This part carries the battery across the middle of a patrol robot, and holds the two side hatches. We need 60 a year.

Datum: the middle of its underside, x along the robot, y across, z up. The battery is 146 (x) by 620 (y), weighs 26.5 kg and has M6 threads underneath at x ±55, y ±220. It slides out sideways. Four frame posts, 30 square, have their inner faces at x ±81 and stand at y ±160, with their feet at z 8.

Each hatch turns on two M5 shoulder screws at x ±81, y ±353, z 20, and swings down 116 degrees. Shut, its inner face must rest at y ±382; its lower edge is at z 8. Two brake hoses run below, held by M4 clips at x ±60, y ±35. Wheel spray is constant.

A U-channel does all three jobs: its floor carries the battery, and its flanges meet the posts and hold the hatch pivots. I fold it from 3 mm S235, 162 wide outside to fit between the posts, with flanges 50 high. They overlap the posts by 42 mm for the welds. Bare S235 would rust in the wheels' spray, so the tray is powder-coated with the frame after welding, with the threads of its nuts and studs masked.

The worst moment is when the battery is half out and rests about 260 N on the tray's end. Over the 208 mm from the post's middle that is 54 Nm, or 13 MPa.

The hatches shape the ends. A hatch's inner face sweeps 29 mm from its pivot. The floor stops at y 368, where its lower corner is 25 mm from that pivot, so it clears. The tops of the flanges run on to y 382, and there the shut hatch rests.

The pivot holes take pressed M5 nuts. The four hose clips hang on pressed studs that lie flush under the battery.

The model, in CadQuery:

```python
"""Battery tray."""

import cadquery as cq

HATCH_Y = 385
HATCH_T = 3
HATCH_PIVOT_Y = 353
HATCH_PIVOT_Z = 157
BAY_X = 81
TRAY_Z = 137
TRAY_Y = 368
TRAY_T = 3
TRAY_H = 50
BATTERY_SCREWS = [(x, y) for x in (-55, 55) for y in (-220, 220)]
ROW_PITCH = 24
HOSE_REACH = 11
TRAY_CLIP_X = 60
TRAY_HOSE_Y = ROW_PITCH


CLINCH_NUT = {3: (4.2, 6.3, 1.5), 4: (5.4, 7.9, 2), 5: (6.4, 8.7, 2)}                            # shank, body, height


def channel(half_width, height, thickness, length):
    """A U of sheet along y, its underside on z = 0."""
    inside = (
        cq.Workplane("XY", origin=(0, 0, thickness))
        .box(2 * (half_width - thickness), length, height - thickness, centered=(True, True, False))
        .edges("|Y and <Z").fillet(thickness)
    )
    return (
        cq.Workplane("XY")
        .box(2 * half_width, length, height, centered=(True, True, False))
        .edges("|Y and <Z").fillet(2 * thickness)
        .cut(inside)
    )


HATCH_PIVOTS = [(side * HATCH_PIVOT_Y, HATCH_PIVOT_Z - TRAY_Z) for side in (-1, 1)]
TRAY_CLIPS = [(x, side * (TRAY_HOSE_Y + HOSE_REACH)) for x in (-TRAY_CLIP_X, TRAY_CLIP_X) for side in (-1, 1)]


def make_battery_tray():
    """Its floor ends just inside the hatches' swing. Its flanges run on to carry the hatches and stop them when shut."""
    end = HATCH_Y - HATCH_T
    tray = channel(BAY_X, TRAY_H, TRAY_T, 2 * end)
    for side in (-1, 1):
        cut = [(TRAY_Y, 0), (end, 0), (end, 42), (TRAY_Y + 7, 34), (TRAY_Y + 7, 10), (TRAY_Y, 7)]
        tray = tray.cut(cq.Workplane("YZ").polyline([(side * y, z) for y, z in cut]).close().extrude(100, both=True))
    tray = tray.cut(cq.Workplane("YZ").pushPoints(HATCH_PIVOTS).circle(CLINCH_NUT[5][0] / 2).extrude(100, both=True))
    tray = tray.cut(cq.Workplane("XY").pushPoints(BATTERY_SCREWS).circle(6.6 / 2).extrude(TRAY_T))
    tray = tray.cut(cq.Workplane("XY").pushPoints(TRAY_CLIPS).circle(4 / 2).extrude(TRAY_T))      # the hose clips' studs lie flush under the battery
    return tray


result = make_battery_tray()
```
